A camera dolly hangs in a two-axis gimbal. This part holds one pivot bearing above a gimbal beam. Datum: the pivot axis and the bearing's front face.

- Bearing 6000, 10 × 26 × 8 mm, its front flush with the datum face. Its outer ring must not creep.
- The shaft steps down to 8 mm at 12 mm behind the datum face. An angle sensor, 28 mm across, sits there on some of these parts, held by two M3 screws 19 mm below the axis and 6 mm to either side. They reach 7 mm in.
- The beam is 26 mm wide, with its top 42 mm below the axis. It has a slot 18 mm wide, 17 mm deep and 30 mm long from the datum face, with 4.5 mm cross holes 6 and 19 mm behind that face and 9 mm below the top.
- Load: up to 430 N across the axis, 153 N along it.
- Outdoors, in rain. 48 a year.

The loads decide the shape, because they act 42 mm above the beam. A plate 12 mm thick fills the space up to the shaft's step. At the beam it is 26 mm wide, but the foot joins it over only 17.9 mm, so 153 × 42 / (17.9 × 12²/6) gives 15 MPa. If all of the 430 N acts sideways, 430 × 42 / (12 × 17.9²/6) adds 28 MPa, which makes 43 MPa at one corner. 7075 aluminium carries that easily and threads well.

I mill it in one piece with its foot, 26 × 17.9 × 16 mm, which drops into the beam's slot with 0.1 mm of play. M4 cross threads in the foot pull it to the beam's walls.

The bearing seat is 25.98 mm for a light press, 8 mm deep. Behind it the bore narrows to 22 mm, which leaves a 2 mm ledge under the outer ring and keeps clear of the inner one. The top is a radius of 18 mm round the bearing, and straight flanks run down to the beam's width. The sensor's M3 threads are 8 mm deep in the back. Every cheek gets them, so there is only one version. The part is tumbled and anodised.

The part in CadQuery (millimetres):

```python
"""Bearing cheek."""

import cadquery as cq

PITCH = {2.5: 0.45, 3: 0.5, 4: 0.7, 5: 0.8, 6: 1, 8: 1.25, 12: 1.75}
LEAD_IN = 0.5
SEAT_FIT = 0.02
BEAM_W = 26
BEAM_TOP = -42
CHEEK_T = 12
CHEEK_R = 18
FOOT_L, FOOT_W, FOOT_H, FOOT_SCREWS, FOOT_SCREW_DROP = 26, 18, 16, (6, 19), 9
PIVOT_OD = 26
PIVOT_W = 8
CHEEK_SEAT = PIVOT_OD - SEAT_FIT
SENSOR_SCREW = (-19, 6)
SIDES = (-1, 1)


def tap_drill(d, pitch=None):
    return round(d - (pitch or PITCH[d]) + 0.01, 1)


def tapped(body, plane, places, d, depth):
    """A blind thread, with its tap drill three pitches deeper."""
    return (
        body.copyWorkplane(cq.Workplane(plane))
        .pushPoints(places)
        .cboreHole(tap_drill(d), d, depth, depth + 3 * PITCH[d])
    )


SENSOR_SEAT = cq.Plane(origin=(-CHEEK_T, 0, 0), xDir=(0, 0, 1), normal=(-1, 0, 0))

cheek = (
    cq.Workplane("YZ")
    .polyline([(-CHEEK_R, 0), (-BEAM_W / 2, BEAM_TOP), (BEAM_W / 2, BEAM_TOP), (CHEEK_R, 0)])
    .close()
    .extrude(-CHEEK_T)
    .union(cq.Workplane("YZ").circle(CHEEK_R).extrude(-CHEEK_T))
)
foot = (
    cq.Workplane("XY")
    .box(FOOT_L, FOOT_W - 0.1, FOOT_H, centered=(False, True, False))
    .translate((-FOOT_L, 0, BEAM_TOP - FOOT_H))
)

p = (
    cheek.union(foot)
    .copyWorkplane(cq.Workplane("YZ"))
    .cboreHole(PIVOT_OD - 4, CHEEK_SEAT, PIVOT_W, CHEEK_T)
    .faces(">X")
    .edges(cq.selectors.RadiusNthSelector(0))
    .chamfer(LEAD_IN)
)
p = (
    p.copyWorkplane(cq.Workplane("XZ", origin=(0, -BEAM_W / 2, 0)))
    .pushPoints([(-u, BEAM_TOP - FOOT_SCREW_DROP) for u in FOOT_SCREWS])
    .hole(4, BEAM_W)
)
p = tapped(p, SENSOR_SEAT, [(SENSOR_SCREW[0], s * SENSOR_SCREW[1]) for s in SIDES], 3, 8)

result = p
```
